Two sealed 6204 ball bearings, 47 mm outside and 14 mm wide, sit in one 47 mm bore and carry a robot's driven wheel. They are to stand 8 mm apart. This part keeps their outer rings at that distance, while a separate sleeve of 27 mm diameter and 8 mm length turns with the shaft inside it. The inner bearing rests on a shoulder with a 40 mm opening. A cap with four M5 screws closes the bore and may press on the stack with up to 25 kN. The yearly need is 120.

Only the outer rings may be touched, and the length has to match the rotating sleeve, or the bearings would be loaded against each other. So it is a plain ring, 8 mm long.

Its outside is 46.8 mm, which drops into the 47 mm bore without a press. The 40 mm opening repeats the shoulder's, so both bearings are backed over the same width, and the turning sleeve has 6.5 mm of air all round. With 0.3 mm edge breaks the flat face is 40.6 to 46.2 mm across, but the bearings' own corners, of at least 1 mm, leave contact only out to 45 mm, about 296 mm². The cap's 25 kN then give 84 MPa, which C45 carries easily and a plastic ring would not. Turning gives two parallel faces from bar, and the broken edges keep burrs off the bearing faces.

The part in FreeCAD (millimetres):

```python
"""Outer spacer."""

import FreeCAD as App
import Part
from FreeCAD import Vector

BEARING_D = 47
BEARING_GAP = 8


def spin(profile):
    """A half section of (radius, z) points, turned about z."""
    points = [Vector(r, 0, z) for r, z in profile]
    face = Part.Face(Part.makePolygon(points + points[:1]))
    return face.revolve(Vector(0, 0, 0), Vector(0, 0, 1), 360)


def ring(bore_d, outer_d, length, edge=0.5):
    """Half section of a ring with all four edges broken."""
    a, b = bore_d / 2, outer_d / 2
    return [(a, edge), (a + edge, 0), (b - edge, 0), (b, edge), (b, length - edge), (b - edge, length), (a + edge, length), (a, length - edge)]


spacer = spin(ring(40, BEARING_D - 0.2, BEARING_GAP, 0.3))

result = spacer
Part.show(result)
```
